Each lift boom of a drone hangs under its wing. Inside the left boom one piece must gather the fixings, the leg and the electrical plug.

- Datum: boom axis x = z = 0, x outboard, y aft from the nose. The boom leans 3 degrees, its top outboard, and its inside floor is at z = -15; fixings and plug stand vertical.
- Two metal posts, 10 mm diameter and 35 mm long, at y = 438 and 572. Their tops meet the wing 24 mm above the axis; the top 3 mm is a collar.
- A rotor's thrust pulls one post with 165 N.
- The leg's spigot, 49.6 x 10 mm, enters from below at y = 366 and carries 16 N m sideways.
- The plug at y = 509 is 36 x 12.7 x 10 mm, with two M3 ears 45 mm apart; their seat is 20.5 mm above the axis. Leads leave forward and aft.
- Carbon strips at the sides leave 20.8 mm between them; 3 mm rods lie at x = ±9.3, z = 8.2 and -9.2.
- 120 a year.

Everything here must keep its place relative to everything else, so I make it one piece, 248 mm long, printed in ASA. Its two ends are 20.5 mm wide and are glued between the carbon strips, which take the loads onward. Its lower edges are cut back to clear the rods.

Two towers, 14 x 20 mm, hold the posts in bores of 10.24 mm. About 32 mm of each post is glued, so 165 N make only 0.16 MPa. The towers stop just under the collars, so that metal and not plastic meets the wing. Ahead of the front tower the piece is a solid block round the leg's socket.

The plug sits in a pedestal, 20 x 58 mm, with holes for two threaded inserts under its ears. A channel 10 mm wide below it lets the leads out both ways. Its roof is pointed and the pedestal flares gently, so the piece prints upright without supports. Six perimeters make the walls round the bores solid.

The model, in FreeCAD:

```python
"""Left pylon core."""

import math
import FreeCAD as App
import Part
from FreeCAD import Vector

BOND = 0.15  # glue line
BOOM_Z = 197
BOOM_ROLL = 3
BOOM_HALF, BOOM_BELOW = 15, 16
BOOM_WALL, BOOM_FULL, BOOM_LEAN = 1.0, 2.5, 0.1
PLUG = (36, 12.7, 10)
BOOM_PLUG_Y = 509
PLUG_EAR = (45, 7, 1.5)
PLUG_SEAT = 3.3
INSERT_PROUD = 0.15  # the boom plug's ears bear on their inserts, clear of the print's steps
HARDPOINT_Z = 221
KNOB_Y = (438, 572)
LEG_SLOT = (366, 50, 10.4)
BOOM_SPAR = (1.5, 15)
BOOM_SPAR_AT = (11.15, -0.5)
BOOM_ROD = 3
BOOM_ROD_AT = (9.3, 8.7)
CORE_WIDE, CORE_FLOOR, CORE_TOP, TOWER, PEDESTAL = 2 * (BOOM_SPAR_AT[0] - BOND) - BOOM_SPAR[0], -13, 6.6, (14, 20), (20, 58, 20.4)
POST = 10
POST_LONG = 35
POST_COLLAR = (15, 3)


def arch(centre, across, rise, full, lean):
    """Half a section: from centre + across over centre + rise to centre - across."""
    points = []
    for k in range(13):
        c, s = math.cos(k * math.pi / 12), math.sin(k * math.pi / 12)
        r = (abs(c) ** full + abs(s) ** full) ** (-1 / full)
        points.append(centre + across * (r * c * (1 - lean * r * s)) + rise * (r * s))
    first, last = [(rise * way - across * lean) * (math.pi / 12) for way in (1, -1)]
    curve = Part.BSplineCurve()
    curve.interpolate(Points=points, InitialTangent=first, FinalTangent=last, Parameters=[float(k) for k in range(13)])
    return Part.Wire([curve.toShape(), Part.makeLine(points[-1], points[0])])


def prism(corners, start, end):
    """A solid along y, from its corners in x and z."""
    points = [Vector(x, start, z) for x, z in corners]
    return Part.Face(Part.makePolygon(points + points[:1])).extrude(Vector(0, end - start, 0))


def block(wide, long, high, y, z):
    """A box that is centred on x = 0 and on y, and stands on z."""
    return Part.makeBox(wide, long, high, Vector(-wide / 2, y - long / 2, z))


def upright(shape):
    """Turned against the boom's roll."""
    return shape.rotated(Vector(0, 0, 0), Vector(0, 1, 0), -BOOM_ROLL)


BOOM_PLUG_Z = BOOM_Z + PEDESTAL[2] + INSERT_PROUD + PLUG_SEAT


def core_block(start, end):
    """The part of the pylon core that fills the room between the spars and their rods."""
    waist, side = BOOM_ROD_AT[0] - BOOM_ROD / 2 - BOND, CORE_WIDE / 2
    corners = [(waist, CORE_FLOOR + 5), (side, CORE_FLOOR + 5 + side - waist), (side, CORE_TOP)]
    return prism(corners + [(-x, z) for x, z in corners[::-1]], start, end)


def leg_slot():
    """The leg's socket, right through the core."""
    radius = (LEG_SLOT[2] - 0.1) / 2
    reach = (LEG_SLOT[1] - 0.1) / 2 - radius
    low, high = LEG_SLOT[0] - reach, LEG_SLOT[0] + reach
    a, b = Vector(radius, low, -20), Vector(radius, high, -20)
    c, d = Vector(-radius, high, -20), Vector(-radius, low, -20)
    wire = Part.Wire([
        Part.makeLine(a, b),
        Part.Arc(b, Vector(0, high + radius, -20), c).toShape(),
        Part.makeLine(c, d),
        Part.Arc(d, Vector(0, low - radius, -20), a).toShape(),
    ])
    return Part.Face(wire).extrude(Vector(0, 0, 40))


def make_left_pylon_core():
    """Bonded into the boom under the wing: the leg's socket, towers for the two posts, and the plug's pedestal."""
    top, start, end = HARDPOINT_Z - BOOM_Z, LEG_SLOT[0] - LEG_SLOT[1] / 2 - 7, KNOB_Y[1] + TOWER[1] / 2
    seat = BOOM_PLUG_Z - BOOM_Z - 0.1 - PLUG[2]
    flare = [(TOWER[0] / 2, -11), (TOWER[0] / 2, 10.5), (PEDESTAL[0] / 2, 14), (PEDESTAL[0] / 2, PEDESTAL[2])]
    way_out = 5

    wall = BOOM_WALL + BOND
    section = arch(Vector(0, start, 0), Vector(BOOM_HALF - wall, 0, 0), Vector(0, 0, wall - BOOM_BELOW), BOOM_FULL, BOOM_LEAN)
    floor = Part.Face(section).extrude(Vector(0, end - start, 0))
    floor = floor.common(block(2 * (BOOM_ROD_AT[0] - BOND) - BOOM_ROD, 2 * (end - start), 5, (start + end) / 2, CORE_FLOOR))

    solids = [core_block(start, KNOB_Y[0] + TOWER[1] / 2), core_block(end - TOWER[1], end)]
    solids += [upright(block(TOWER[0], TOWER[1], top - POST_COLLAR[1] - BOND, y, 0)) for y in KNOB_Y]
    solids.append(upright(prism(flare + [(-x, z) for x, z in flare[::-1]],
                                BOOM_PLUG_Y - PEDESTAL[1] / 2, BOOM_PLUG_Y + PEDESTAL[1] / 2)))
    part = floor
    for solid in solids:
        part = part.fuse(solid).removeSplitter()

    cuts = [upright(block(PLUG[1] + 2 * BOND, PLUG[0] + 2 * BOND, PLUG[2], BOOM_PLUG_Y, seat - BOND))]
    for way in (-1, 1):  # for heat-set inserts M3, under the plug's ears
        cuts.append(upright(Part.makeCylinder(2, 5.5, Vector(0, BOOM_PLUG_Y + way * PLUG_EAR[0] / 2, PEDESTAL[2] - 5.5))))
    cuts.append(upright(block(2 * way_out, PLUG[0] - 2, 30, BOOM_PLUG_Y, -6)))
    # the leads' way out
    cuts.append(upright(prism([(-way_out, -6), (way_out, -6), (way_out, 5), (0, 5.5 + way_out), (-way_out, 5)],
                              BOOM_PLUG_Y - PEDESTAL[1] / 2 - 1, BOOM_PLUG_Y + PEDESTAL[1] / 2 + 1)))
    for y in KNOB_Y:
        cuts.append(upright(Part.makeCylinder(POST / 2 + 0.12, POST_LONG, Vector(0, y, top - POST_LONG - 2 * BOND))))
    cuts.append(leg_slot())
    for tool in cuts:
        part = part.cut(tool)
    return part.removeSplitter()


result = make_left_pylon_core()
Part.show(result)
```
